- Shuts the rear of a moulded mains outlet and holds the outlet in a steel wall.
- The outlet is pushed in from outside by hand, without screws.
- Datum: centre of the 25.5 mm square cut-out, wall's outer face, seen from outside (mm). The wall is 1.21 thick, plus 0.07 of paint on each side.
- The housing's open wells end 19 deep. They fill x −1.2 to 12.4 at y −12.3 to −3.4 and at y 0.4 to 12.4, and x −10.4 to −0.2 at y −6.8 to 3.8, and widen by 0.2 a side toward the wall.
- Contact tails 0.91 thick leave to the rear: 5.76 wide at (5.6, −10.66) and (5.6, 2.05), 4.46 wide at (−6.3, −4.5).
- A plug pulls with 70 N; pushed in, it presses the contacts rearward with up to 100 N.
- Material near live parts must not feed a flame.
- Needed: 120,000 a year.

With no screws allowed, the back itself has to grip the wall. I mould it in PA6-GF30 V0, the nylon that suits a housing near live parts, and weld it to the wells ultrasonically.

The plate is 25.1 mm square, so it passes the cut-out, and 2 mm thick. Three slots 1.2 mm wide let the tails through. A key 1 mm high fits between the two blade wells with 0.15 mm of play and places the plate for welding. Between flat faces the ultrasound would heat the whole width of the wells' 1 mm walls at once and melt it poorly, so ridges 0.5 mm wide at the foot and 0.4 mm high run along the middle of those walls and melt first. They are 121 mm long in all: even if the melt spreads no wider than their feet, the plug's 100 N puts less than 2 MPa on the weld. The key already reaches 0.6 mm between the wells when the ridges touch them. The welder stops once the plate has sunk by the full 0.4 mm, so that the catches end in their place.

Three arms rise where the wells leave room: two 9 mm wide and one 3.3 mm. Each is 1.6 mm thick and catches 0.8 mm behind the wall's edge. Passing the hole strains it by 1.5 × 1.6 × 0.8 / 17.5² = 0.6 %, little for this nylon. A 70 N pull puts about 4 MPa on the catches. They slope by 0.12 mm, so that they wedge tight on a thicker coat of paint.

A wedge of the mould's cavity shuts off behind each arm, so no slides are needed.

The model, in FreeCAD:

```python
"""Outlet back."""

import math

import FreeCAD as App
import Part
from FreeCAD import Vector

SHEET = 1.21
PAINT = 0.07
POLE, EARTH_OFFSET = 6.35, 11.9
WELL_DEPTH = 19
WELL_WALL = 1
DRAFT = 0.5
BLADE_WELL = [(-5.75, 5.75, -3.45, 3.45), (-4.1, 4.1, -3.45, 3.45), (-4.7, 4.7, -1.4, 1.4)]
EARTH_WELL = [(-3.1, 5.1, -3.65, 3.65), (-3.1, 2.9, -4.3, 4.3)]
BACK_T = 2
TAIL_SLOT = 1.2
TAIL_PLAY = 0.3
KEY_L = 6
KEY_H = 1
KEY_PLAY = 0.15
RIDGE_W, RIDGE_H = 0.5, 0.4  # ridges on the middle of the wells' walls, which melt in the weld
RIDGES_X = [(-11.8, -0.65, 11.85), (-3.9, -0.65, 11.85), (0.9, -0.65, 11.85), (11.85, -0.65, 11.85),
            (-6.3, -9.9, -0.65), (3.3, -9.9, -0.65)]  # y, then both ends in x
RIDGES_Y = [(-0.65, -11.8, 11.85), (11.85, -11.8, -3.9), (11.85, 0.9, 11.85), (-9.9, -6.3, 3.3)]  # x, then both ends in y; the first serves all three wells
BACK_Z = -WELL_DEPTH - BACK_T
OUTLET_R = 1
OUTLET_SLOTS = (5.6, -1.5)  # midway between the blade slots
CUTOUT = 25.5
CUTOUT_PLAY = 0.2
ARMS = [(0, OUTLET_SLOTS[1], 3.3), (90, 6.3, 9), (-90, -6.3, 9)]  # side, offset and width of three snap arms
ARM_T, ARM_CATCH, ARM_RAMP, ARM_NOSE = 1.6, 0.8, 0.12, 0.9  # the catch slopes to wedge on a thicker coat; the nose stays in the cut-out
ARM_ROOT, ARM_TIP, ARM_Z = CUTOUT / 2 - CUTOUT_PLAY, CUTOUT / 2 + ARM_CATCH, -SHEET - 2 * PAINT - 0.05
STRIP = 0.91
FOLD_R = 2 * STRIP
BLADE_BOX, EARTH_BOX = (-5, 4.7), (-2.9, 4.05)  # each contact is a strip folded into a box: x of the box's open end and of the inside of its fold
BLADE_LEAF, EARTH_LEAF = (2.35, 0.1, 1.65), (2.55, 2.04, 2.8)  # half gap between a contact's two spring leaves at root, throat (before rounding) and tip; the tail is in line with the root
BLADE_TAIL, EARTH_TAIL = BLADE_LEAF[0] + STRIP / 2, EARTH_LEAF[0] + STRIP / 2
BLADE_TAIL_W, EARTH_TAIL_W = (2 * (fold - FOLD_R) for _, fold in (BLADE_BOX, EARTH_BOX))


def prism(points, direction):
    """Extrudes a closed polygon."""
    return Part.Face(Part.makePolygon(points + points[:1])).extrude(direction)


def back_plate(length, height, centres, neutral_tail):
    """Shuts the wells; a key between the blade wells locates it, and the tails pass through slots."""
    plate = Part.makeBox(length, height, BACK_T, Vector(-length / 2, -height / 2, BACK_Z))
    upright = [e for e in plate.Edges if abs(e.tangentAt(e.FirstParameter).z) > 0.9]
    plate = plate.makeFillet(OUTLET_R, upright)
    for x, y, width in ((0, -POLE - BLADE_TAIL, BLADE_TAIL_W), (0, neutral_tail, BLADE_TAIL_W), (-EARTH_OFFSET, -EARTH_TAIL, EARTH_TAIL_W)):
        slot_l = width + TAIL_PLAY
        for u, v in centres:
            corner = Vector(u + x - slot_l / 2, v + y - TAIL_SLOT / 2, BACK_Z - 1)
            plate = plate.cut(Part.makeBox(slot_l, TAIL_SLOT, BACK_T + 2, corner))
    key_w = 2 * (POLE - BLADE_WELL[0][3] - WELL_WALL - KEY_PLAY)
    for u, v in centres:
        x = u + EARTH_WELL[0][1] + WELL_WALL + KEY_PLAY - EARTH_OFFSET + KEY_L / 2
        sections = []
        for h in (0, KEY_H):
            inset = h * math.tan(math.radians(4 * DRAFT))
            dx, dy, z = KEY_L / 2 - inset, key_w / 2 - inset, h - WELL_DEPTH
            sections.append(Part.makePolygon([
                Vector(x - dx, v - dy, z), Vector(x + dx, v - dy, z), Vector(x + dx, v + dy, z),
                Vector(x - dx, v + dy, z), Vector(x - dx, v - dy, z)]))
        plate = plate.fuse(Part.makeLoft(sections, True, True))
    return plate


def weld_ridge(origin, length, side):
    """Melts first, and so welds the plate to a well's wall."""
    ridge = prism([Vector(0, -RIDGE_W / 2, 0), Vector(0, RIDGE_W / 2, 0), Vector(0, 0, RIDGE_H)], Vector(length, 0, 0))
    return ridge.rotated(Vector(0, 0, 0), Vector(0, 0, 1), side).translated(origin)


def snap_arm(width):
    """Springs out behind the coated wall."""
    edge, top = CUTOUT / 2, ARM_Z + ARM_NOSE
    tip_width = width - 2 * (top + WELL_DEPTH) * math.tan(math.radians(DRAFT))
    outline = [(ARM_ROOT - ARM_T, -WELL_DEPTH), (ARM_ROOT, -WELL_DEPTH), (ARM_TIP, ARM_Z - ARM_RAMP), (edge, ARM_Z),
               (edge, top), (ARM_TIP - ARM_T, top)]
    profile = prism([Vector(x, width, z) for x, z in outline], Vector(0, -2 * width, 0))
    drafted = prism([Vector(0, -width / 2, -WELL_DEPTH), Vector(0, width / 2, -WELL_DEPTH),
                     Vector(0, tip_width / 2, top), Vector(0, -tip_width / 2, top)], Vector(CUTOUT, 0, 0))
    return profile.common(drafted)


back = back_plate(2 * ARM_ROOT, 2 * ARM_ROOT, [OUTLET_SLOTS], POLE - BLADE_TAIL)
for side, offset, width in ARMS:
    arm = snap_arm(width).translated(Vector(0, offset, 0))
    back = back.fuse(arm.rotated(Vector(0, 0, 0), Vector(0, 0, 1), side))
for y, start, end in RIDGES_X:
    back = back.fuse(weld_ridge(Vector(start, y, -WELL_DEPTH), end - start, 0))
for x, start, end in RIDGES_Y:
    back = back.fuse(weld_ridge(Vector(x, start, -WELL_DEPTH), end - start, 90))

result = back.removeSplitter()
Part.show(result)
```
